A hospital cart of 500 kg rests on two of these while a robot carries it. Each lies on a steel plate 100 mm wide and 1,500 mm long. Measured from the plate's centre, four M6 button heads stand on its long centre line at ±200 and ±600 mm; they are 10.5 mm across and 3.3 mm high, and must stay reachable. On the right-hand plate an optical sensor of 12 mm diameter looks up 25 mm to the left and 170 mm to the rear, its face 2 mm above the plate; the left-hand plate is the same, sensor included, but turned half round. The cart may bear on only two 40 mm cross members, and the robot brakes at 1.5 m/s². At most 10 mm of height is free. 160 are needed a year.

The cart must not slide in braking, which takes a friction of 1.5 / 9.81 = 0.15. Steel on steel could slip when wet, so the cart rests on polyurethane sheet, which also spares its paint.

At worst each strip carries a quarter of the cart on a 100 × 40 mm patch: 1,226 / 4,000 = 0.3 MPa, which is light for polyurethane. The thickness is set by the screws instead. At 4 mm the surface stands 0.7 mm above their heads, so the cart doesn't touch steel, and the sensor's face lies 2 mm deep.

Four 14 mm holes let a key reach the screws after the strip is bonded down. A fifth, also 14 mm, clears the sensor. The strip covers its plate fully, with 3 mm corner radii. It is cut from flat sheet by water jet, so no mould is needed; a laser would char the edges and give off toxic fumes.

The part in CadQuery (millimetres):

```python
"""Support strip."""

import cadquery as cq

HEIGHT = 336
HOOD_TOP = 330
STRIP_W = 100
STRIP_L = 1500
STRIP_PLATE_T = 2
STRIP_T = HEIGHT - HOOD_TOP - STRIP_PLATE_T
STRIP_SCREW_Y = (-600, -200, 200, 600)
CART_SWITCH, CART_SWITCH_HOLE = (-25, -170), 14  # on each strip
STRIP_SCREWS = [(0, y) for y in STRIP_SCREW_Y]

result = (
    cq.Workplane("XY")
    .rect(STRIP_W, STRIP_L)
    .extrude(STRIP_T)
    .edges("|Z")
    .fillet(3)
    .faces(">Z")
    .workplane(origin=(0, 0, STRIP_T))
    .pushPoints(STRIP_SCREWS)
    .hole(14)
    .faces(">Z")
    .workplane(origin=(0, 0, STRIP_T))
    .pushPoints([CART_SWITCH])
    .hole(CART_SWITCH_HOLE)
)
```
